While a control cabinet's door is open, nobody should switch its breaker on by accident. A sprung pawl bars the handle until the closing door, or a deliberate pull by hand, frees it.

Positions in mm from the unit's left edge (x), front edge (y, rearward) and underside (z).
- Pivot: 6.8 diameter, along x, at y 8.5, z 53; room from x 36.5 to 39.7.
- Handle cam: x 24.5–27, radius 39 about y 40, z 102. At OFF its ledge is at z 92, y 2.3–8.5, and rises with the handle; above the ledge its radius is 33.
- Two ribs of the front plate, at x 21.8 and 29.7, end at z 100.5 and can back the pawl.
- The shut door's inner face is at y −13, and passes below the front plate's edge at z 16.5.
- Spring: 4.5 diameter, pushing rearward from y −7 at x 44.2, z 82.
- Hand release: reachable past the front plate's right edge, x 56.
- Load: 150 N at 95 on the handle, so 416 N upward from the ledge.
- 3,000 a year.

The pawl is a two-armed lever, laser-cut and bent from 2.5 mm S355, so that finger, tooth and release tab come from one blank.

The tooth is folded across the cam's path, 1 mm above the ledge. It spans both ribs, so under a hard push it bends up against them, and they relieve the pivot. How ribs and pivot share the 416 N is to be tested.

The lower finger reaches y −22. The shut door pushes it back to −13, some 45 mm below the pivot, which turns the pawl 11°. The tooth, about as far above the pivot, then lies ahead of the cam's front, and the handle is free.

The release tab is 16 mm wide and ends at x 60.5, where fingers find it beside the front plate. It also has a 3 mm hole for a pin that centres the spring. This hole begins only 0.7 mm beyond the tab's bend, which would pull it oval and loosen the pin if it were cut in the blank, so it is drilled after bending. That takes a second operation, in a jig that locates the pawl by its pivot hole. A folded lip stiffens the lower arm against sideways bending.

The part in OpenSCAD (millimetres):

```openscad
/* Door pawl. About its pivot. Its tooth lies between the cam's ledge and two ribs of the face plate, and so bars the handle,
until the closing door pushes its finger back or its tab is pulled. */

$fn = 96;
eps = 0.01;

LINK = 2.5;
PIVOT_HOLE = 7;
PEG_D = 3;
PAWL_X = 37;
PAWL_AT = [8.5, 53];
PAWL_TOOTH = [7, 93, 100];       // y of its back, z from and to
PAWL_RIBS = [21.8, 29.7];        // x
PAWL_LIP = [19, 23, 38, 13];     // y of its root, z from and to, width
PAWL_TAB = [9, 73, 89, 60.5];    // y, z from and to, tip x
PAWL_POST = [44.2, 82];

function unit(v) = v / norm(v);
function xy(p) = [p[0], p[1]];

// The arc of radius r that rounds corner p between its neighbours a and b.
function arc(a, p, b, r) =
    let (u = unit(a - p), v = unit(b - p),
         half = acos(u * v) / 2,
         centre = p + unit(u + v) * r / sin(half),
         from = p + u * r / tan(half) - centre,
         to = p + v * r / tan(half) - centre,
         start = atan2(from[1], from[0]),
         sweep = (atan2(to[1], to[0]) - start + 540) % 360 - 180,
         n = ceil($fn * abs(sweep) / 360))
    [for (i = [0:n]) centre + r * [cos(start + sweep * i / n), sin(start + sweep * i / n)]];

// A polygon; a third number rounds that corner.
module outline(points) {
    n = len(points);
    polygon([for (i = [0:n - 1])
        let (p = points[i])
        each len(p) > 2
            ? arc(xy(points[(i + n - 1) % n]), xy(p), xy(points[(i + 1) % n]), p[2])
            : [p]]);
}

// The section of a sheet that leaves the plate's edge at y = root and bends towards x = end,
// its middle line then at y = mid, with an inside radius of one thickness.
module bent(t, root, mid, end) {
    h = t / 2;
    s = sign(end - h);
    d = sign(mid - root);
    foot = root - d * eps;
    outline([[h - s * h, foot], [h - s * h, mid + d * h, 2 * t], [end, mid + d * h],
             [end, mid - d * h], [h + s * h, mid - d * h, t], [h + s * h, foot]]);
}

// Extrudes a sketch from a to b along an axis.
// Sketches across x are in (y, z), across y in (x, z), across z in (x, y).
module slab(axis, a, b) {
    if (axis == "x")
        translate([a, 0, 0]) rotate([90, 0, 90]) linear_extrude(b - a) children();
    else if (axis == "y")
        translate([0, b, 0]) rotate([90, 0, 0]) linear_extrude(b - a) children();
    else
        translate([0, 0, a]) linear_extrude(b - a) children();
}

// A finger tab with an ogive end, seen from the front.
module tab_end(tip, low, top, start) {
    outline([[start, low], [tip - 4, low, 9], [tip + 0.5, (low + top) / 2, 3], [tip - 4, top, 9], [start, top]]);
}

t = LINK;
h = LINK / 2;
oy = PAWL_AT[0];
oz = PAWL_AT[1];

back = PAWL_TOOTH[0];
hook = PAWL_TOOTH[1];
crown = PAWL_TOOTH[2];

y = PAWL_TAB[0];
low = PAWL_TAB[1];
top = PAWL_TAB[2];
tip = PAWL_TAB[3];

lip = PAWL_LIP[0];
lip_low = PAWL_LIP[1];
lip_top = PAWL_LIP[2];
lip_wide = PAWL_LIP[3];

finger = [[4, 14.5, 3], [-10, 13], [-22, 9, 1], [-22, 6, 1], [10, 7, 8]];
tab_root = y + 6;
tooth_root = back + 3.5;
spine = 30;
shape = [each finger, [lip, lip_low - t], [lip, oz, 10], [spine, low, 20], [spine, crown, 10],
         [tooth_root, crown], [tooth_root, hook], [tab_root, hook, 1.5], [tab_root, low - 5, 3], [oy - 6.5, oz + 6, 5]];

difference() {
    union() {
        slab("x", 0, t)
            difference() {
                translate(-PAWL_AT) outline(shape);
                circle(d = PIVOT_HOLE);
            }
        slab("z", hook - oz, crown - oz)
            bent(t, tooth_root - oy, back - h - oy, PAWL_RIBS[0] - 1.5 - PAWL_X);
        slab("z", low - oz, top - oz)
            bent(t, tab_root - oy, y + h - oy, 6);
        slab("z", lip_low - oz, lip_top - oz)
            bent(t, lip - oy, lip + 3 * h + 0.5 - oy, t - lip_wide);    // stiffens the arm
        slab("y", y - oy, y + t - oy)
            tab_end(tip - PAWL_X, low - oz, top - oz, 6 - eps);
    }
    slab("y", y - oy - eps, y + t - oy + eps)
        translate(PAWL_POST - [PAWL_X, oz]) circle(d = PEG_D);    // drilled after bending, not cut in the blank
}
```
